- Left half of a belt grinder's hollow frame; encloses the drive belt. 150 a year, abrasive dust.
- Datum: spindle axis at the joint plane; x rearward, y up, depth leftward.
- Right half: 8 mm dowels at x -52 and 280, y 0; M8 screws at (85, ±51), (230, 0), (430, ±46).
- Bearing housing: spigot 58, face at depth 41, six M6 on a 72 circle.
- Pulleys: 63.5 at x 0 and 41.1 at x 375, reaching depth 26. The small one enters from the left on the motor's shaft.
- Motor adapter: face at depth 41, M10 studs at x 375 ± 46. The frame slides 7 each way on it, then is clamped.
- Bracket: face at depth 38.5, four M8 on 53 x 58 round (135, -4).
- Idler mount: on top, 60.5 up at x 0, rising 1.2 degrees rearward; M8 at 60, 155 and 364 along it, depth 25.
- Optional fixture arm: under the nose, two M6 at x 5 and 25, depth 33, drilled 12 up.
- Load: 150 N rearward at the wheel, 110 right of the joint.

With pads, bosses and a belt room in one piece, a sand casting in A356 suits 150 a year. The walls are about 12, with 1 degree of draft outside, and 2 degrees and 4 mm fillets inside. The room is 29 deep, which leaves 3 beside the pulleys.

Bosses of 20 rise to the joint for dowels and screws. The side wall at the bracket is only 9.5 thick, so low bosses inside bring its M8 threads to 12.

The spigot's 58 register is bored right through, square to the joint. At the motor, a slot 46 high lets the 41.1 pulley in and lets the frame slide. Two slots of 12 pass the studs. The cast wall inside is rough, so I spot-face a seat for the stud nuts at depth 30.5, leaving 10.5 of metal to clamp.

The top is milled to its 1.2 degree slope. Two plain holes in the nose bolt the casting down for boring, and the bearing housing later covers them.

The model, in FreeCAD:

```python
"""Frame left, drawn from the brief's datum but with y down; z is the depth."""

from math import cos, radians, tan

import FreeCAD as App
import Part
from FreeCAD import Vector

CLEAR = {6: 6.6, 8: 9, 10: 11}
MOTOR_Y = 375
STUD_PITCH = 92
NOSE_R, DECK, TAPER, FRAME_HALF, WAIST, NOSE_PAD_R, MOTOR_PAD_R = 61.5, 60.5, 1.2, 41, 38.5, 63, 102
TAIL, TAIL_R, WALL, ROOM, DRAFT, CAST_FILLET, BOSS_BLEND = 456, 40, 12, 29, 1, 4, 6
FRAME_SCREWS = [(85, 51), (85, -51), (230, 0), (430, 46), (430, -46)]
DOWELS = [(-52, 0), (280, 0)]
WALL_BOSSES = FRAME_SCREWS[:2] + FRAME_SCREWS[3:] + DOWELS[:1]
FREE_BOSSES = [FRAME_SCREWS[2], DOWELS[1]]
DOWEL_DEPTH = 12
FRAME_BOSS_D = 20
FRAME_TAPPED = 23
POST_BOSS_D = 23
POST_BOSS_H = 2.5
REGISTER_D = 58
BELT_TAKE_UP, PULLEY_HOLE, STUD_SLOT_W, NUT_SEAT_W = 14, 46, 12, 24
NUT_SEAT = ROOM + 1.5  # spot-faced into the cast wall: the stud nuts clamp the frame here
FIXTURE_HOLES, FIXTURE_X, FIXTURE_TAPPED = (5, 25), 33, 12  # for an optional fixture arm
POST_BOLTS, POST_BOLTS_AT = (53, 58), (135, -4)
HOUSING_PCD = 72
PIN_D = 8
MOUNT_SCREW_X = 25
MOUNT_SCREWS = (60, 155, 364)
THROUGH = FRAME_HALF + 1


def grid(pitch, at=(0, 0)):
    return [(at[0] + i * pitch[0] / 2, at[1] + j * pitch[1] / 2) for i, j in ((-1, -1), (1, -1), (1, 1), (-1, 1))]


def polar(r, angle):
    return r * cos(radians(angle)), r * cos(radians(angle - 90))


STUDS = [(MOTOR_Y - STUD_PITCH / 2, 0), (MOTOR_Y + STUD_PITCH / 2, 0)]
HOUSING_SCREWS = [polar(HOUSING_PCD / 2, a) for a in (0, 120, 240)]
SHROUD_SCREWS = [polar(HOUSING_PCD / 2, a) for a in (60, 180, 300)]
NOSE_HOLES = [(0, -HOUSING_PCD / 2), (0, HOUSING_PCD / 2)]
POST_HOLES = [(x, -y) for x, y in grid(POST_BOLTS, POST_BOLTS_AT)]


def holes(points, diameter, depth=THROUGH):
    """Cylinders up from the joint face."""
    return [Part.makeCylinder(diameter / 2, depth, Vector(x, y, 0)) for x, y in points]


def slot(at, length, width, depth=THROUGH):
    """A slot along x, up from the joint face; length is overall."""
    x, y = at
    r = width / 2
    dx = length / 2 - r
    a, b = Vector(x - dx, y - r, 0), Vector(x + dx, y - r, 0)
    c, d = Vector(x + dx, y + r, 0), Vector(x - dx, y + r, 0)
    curves = [
        Part.LineSegment(a, b),
        Part.Arc(b, Vector(x + dx + r, y, 0), c),
        Part.LineSegment(c, d),
        Part.Arc(d, Vector(x - dx - r, y, 0), a),
    ]
    return Part.Face(Part.Wire([curve.toShape() for curve in curves])).extrude(Vector(0, 0, depth))


def frame_outline(inset=0, z=0):
    tail = NOSE_R / cos(radians(TAPER)) + TAIL * tan(radians(TAPER))
    # the tail corners are rounded about (TAIL - TAIL_R, +-corner)
    corner = tail - TAIL_R / tan(radians(90 - TAPER) / 2)
    nose_r, tail_r, end = NOSE_R - inset, TAIL_R - inset, TAIL - inset
    dx, dy = polar(tail_r, 90 + TAPER)
    x, y = TAIL - TAIL_R + dx, corner + dy
    dx, dy = polar(tail_r, (90 + TAPER) / 2)
    mid_x, mid_y = TAIL - TAIL_R + dx, corner + dy
    nose_start = Vector(*polar(nose_r, 90 + TAPER), z)
    nose_end = Vector(*polar(nose_r, 270 - TAPER), z)
    curves = [
        Part.Arc(nose_start, Vector(-nose_r, 0, z), nose_end),
        Part.LineSegment(nose_end, Vector(x, -y, z)),
        Part.Arc(Vector(x, -y, z), Vector(mid_x, -mid_y, z), Vector(end, -corner, z)),
        Part.LineSegment(Vector(end, -corner, z), Vector(end, corner, z)),
        Part.Arc(Vector(end, corner, z), Vector(mid_x, mid_y, z), Vector(x, y, z)),
        Part.LineSegment(Vector(x, y, z), nose_start),
    ]
    return Part.Wire([curve.toShape() for curve in curves])


def frame_room():
    """The cored room for the drive belt."""
    bosses = [
        Part.Face(Part.Wire(Part.makeCircle(FRAME_BOSS_D / 2 + BOSS_BLEND, Vector(x, y, 0)))) for x, y in WALL_BOSSES
    ]
    core = Part.Face(frame_outline(WALL + BOSS_BLEND)).cut(bosses).Faces[0]
    lean = ROOM * tan(radians(2 * DRAFT))
    bottom = core.makeOffset2D(BOSS_BLEND).Wires[0]
    top = core.makeOffset2D(BOSS_BLEND - lean).Wires[0].translated(Vector(0, 0, ROOM))
    room = Part.makeLoft([bottom, top], True, True)
    boss_top_r = FRAME_BOSS_D / 2 + lean
    for x, y in FREE_BOSSES:
        room = room.cut(Part.makeCone(FRAME_BOSS_D / 2, boss_top_r, ROOM, Vector(x, y, 0)))
    room = room.makeFillet(CAST_FILLET, [e for e in room.Edges if e.BoundBox.ZMin > ROOM - 0.1])
    # bosses for the support bracket's bolts
    for x, y in POST_HOLES:
        room = room.cut(
            Part.makeCone(
                POST_BOSS_D / 2 - POST_BOSS_H, POST_BOSS_D / 2, POST_BOSS_H, Vector(x, y, ROOM - POST_BOSS_H)
            )
        )
    return room


def frame_body():
    """The half from outside, joint face down."""
    waist = Part.makeBox(2 * MOTOR_Y, 4 * NOSE_R, WALL, Vector(-MOTOR_Y, -2 * NOSE_R, WAIST))
    for x, r in ((0, NOSE_PAD_R), (MOTOR_Y, MOTOR_PAD_R)):
        waist = waist.cut(Part.makeCone(r, r - WALL / 4, WALL, Vector(x, 0, WAIST)))
    pad_edges = [e for e in waist.Edges if isinstance(e.Curve, Part.Circle) and e.CenterOfMass.z < WAIST + 0.1]
    waist = waist.makeFillet(FRAME_HALF - WAIST, pad_edges)
    top = frame_outline(FRAME_HALF * tan(radians(DRAFT)), FRAME_HALF)
    return Part.makeLoft([frame_outline(), top], True, True).cut(waist)


# The machined top of the half, square to y until it is turned by the taper.
deck_stock = Part.makeBox(
    4 * TAIL, WALL, 4 * NOSE_R, Vector(-2 * TAIL, -DECK - WALL, MOUNT_SCREW_X - 2 * NOSE_R)
).rotated(Vector(0, 0, 0), Vector(0, 0, 1), -TAPER)
mount_holes = [
    Part.makeCylinder(8 / 2, WALL + 2, Vector(x, -DECK, MOUNT_SCREW_X), Vector(0, 1, 0)).rotated(
        Vector(0, 0, 0), Vector(0, 0, 1), -TAPER
    )
    for x in MOUNT_SCREWS
]

# Under the nose
fixture_holes = [
    Part.makeCylinder(6 / 2, FIXTURE_TAPPED + 1, Vector(x, NOSE_R + 1, FIXTURE_X), Vector(0, -1, 0))
    for x in FIXTURE_HOLES
]

half = frame_body().cut(frame_room()).cut(deck_stock).cut(mount_holes).cut(fixture_holes)

half = half.cut(holes([(0, 0)], REGISTER_D))
# bolt the casting down for boring; the housing covers them
half = half.cut(holes(NOSE_HOLES, CLEAR[6]))
half = half.cut(holes(HOUSING_SCREWS + SHROUD_SCREWS, 6))

half = half.cut(holes(DOWELS, PIN_D, DOWEL_DEPTH))
half = half.cut(holes(FRAME_SCREWS, 8, FRAME_TAPPED))
half = half.cut(holes(POST_HOLES, 8))
half = half.cut(slot((MOTOR_Y, 0), STUD_PITCH + BELT_TAKE_UP + NUT_SEAT_W, NUT_SEAT_W, NUT_SEAT))
half = half.cut(slot((MOTOR_Y, 0), BELT_TAKE_UP + PULLEY_HOLE, PULLEY_HOLE))
half = half.cut([slot(at, BELT_TAKE_UP + STUD_SLOT_W, STUD_SLOT_W) for at in STUDS])

result = half.removeSplitter()
Part.show(result)
```
